A hand lever on a cart lifts two brakes through two cables. We need the pin on which the cables hang. It passes through the lever, which is 8 mm thick and has a 6 H7 hole; the lever's middle plane is the datum. The cables end in loops of 1.6 mm wire, 16 mm to each side of it, and pull with about 55 N each. They must not wander sideways.

On one side the pin also runs in a 7 mm wide curved slot in a fixed plate, from 5.6 to 8.6 mm off the datum. The slot's ends stop the lever, so the pin takes about 310 N there from a rough hand. It must not work loose or turn, and it is splashed and wiped with chlorine. 150 a year.

A press fit holds the pin without any head or clip. It is turned from 304 stainless, 40 mm long, and passivated. One part is 6.03 mm across and sits tight in the 6 H7 hole; it runs on through the slotted plate, where it has about 1 mm of play. The other end is 5.8 mm, so it slides through the hole before the press begins.

Each loop lies in a groove 2 mm wide, 16 mm from the middle. The groove's floor is 4.2 mm across, so it is at least 0.8 mm deep and keeps the 1.6 mm wire in place.

A cable's 55 N acts 12 mm from the lever's face: 0.66 N m, or 34 MPa in the thinner end. The 310 N at the stop acts only 3.1 mm out; together with the cable on that side it gives 75 MPa.

The model, in OpenSCAD:

```openscad
// Cable pin. Pressed through the lever; the swaged loop of a brake's wire lies in each groove.

$fn = 96;

PLATE = 8;  // the lever's thickness
CABLE_PIN = [6, 40];
CABLE_PIN_TIGHT = 0.03;
CABLE_PIN_LEAD = 0.2;
CABLE_GROOVE = [4.2, 2];  // for a wire's loop: diameter, width
CABLES_APART = 32;
SIDES = [-1, 1];

diameter = CABLE_PIN[0];
length = CABLE_PIN[1];
floor = CABLE_GROOVE[0];
width = CABLE_GROOVE[1];
seat = diameter + CABLE_PIN_TIGHT;
pilot = diameter - CABLE_PIN_LEAD;
end = length / 2;

// Revolves a profile of [diameter, z] about z, less any children drawn in [radius, z].
module turned(profile) {
    rotate_extrude()
        difference() {
            polygon([for (p = profile) [p[0] / 2, p[1]]]);
            children();
        }
}

turned([
    [0, -end],
    [seat - 1, -end],
    [seat, 0.5 - end],
    [seat, PLATE / 2],
    [pilot, PLATE / 2 + 1],
    [pilot, end - 0.5],
    [pilot - 1, end],
    [0, end]
])
    for (s = SIDES)
        translate([floor / 2, s * CABLES_APART / 2 - width / 2])
            square([diameter, width]);
```
